A strip is needed to hold a tall glass pane in its door frame from behind. It shows when the door is open and is painted like the frame.

- The frame's rebate is 1,918 mm long, 9 mm wide and 14.5 mm deep. Tape and pane take the first 4 mm of its depth.
- Strips of the same section cross the ends and meet this one at 45 degrees.
- Its rear should lie flush with the frame's, and its inner side flush with the opening.
- It must be fixed to the rebate's side wall, not to the glass.
- On the door's hinge side, behind that wall, at the strip's middle and 900 mm either side of it, hinge recesses reach 17.5 mm up and down and leave only 3 mm of wood.
- The pane is bonded to the frame, so the strip feels only light pushes.
- Four per cabinet, 800 a year.

The rebate's free depth, 14.5 less 4 mm, gives a section of 9 x 10.5 mm. In MDF so thin a strip would split easily when pinned, so it is beech, sawn from a planed strip and lacquered.

It is 1,917.4 mm long over the mitres, which leaves 0.3 mm at each end to drop it in. The long face lies against the rebate's wall.

Lost-head pins go in from the opening side, through holes of 1 mm drilled right across the 9 mm. These guide the pins parallel to the glass and keep the wood from splitting. There are six, 340 mm apart, placed evenly about the middle. That puts none at mid-height, and the outermost are 850 mm from it, 50 mm from the centres of the end hinge recesses. A pin at a recess would come out through the 3 mm of wood that is left there.

The model, in CadQuery:

```python
"""Long bead."""

import cadquery as cq

HEIGHT = 2060
PLINTH_H = 60
BOX_H = HEIGHT - PLINTH_H
FRAME = 50
OPEN_H = BOX_H - 2 * FRAME
REBATE_W, REBATE_D, PANE_T = 9, 14.5, 3  # glazed from behind; 3 mm glass keeps a door under the 9 kg of three hinges
BED = 1
GLAZE_H = OPEN_H + 2 * REBATE_W
BEAD_T = REBATE_D - BED - PANE_T
BEAD_PLAY = 0.6
LONG_ROW = [340 * (i - 2.5) for i in range(6)]
NAIL_PILOT = 1

length = GLAZE_H - BEAD_PLAY
width = REBATE_W
height = BEAD_T

holes = (
    cq.Workplane("XZ", origin=(0, width, height / 2))
    .pushPoints([(x, 0) for x in LONG_ROW])
    .circle(NAIL_PILOT / 2)
    .extrude(width + 1)
)

strip = (
    cq.Workplane("XY")
    .polyline([
        (-length / 2, 0),
        (length / 2, 0),
        (length / 2 - width, width),
        (-length / 2 + width, width),
    ])
    .close()
    .extrude(height)
    .cut(holes)
)

result = strip
```
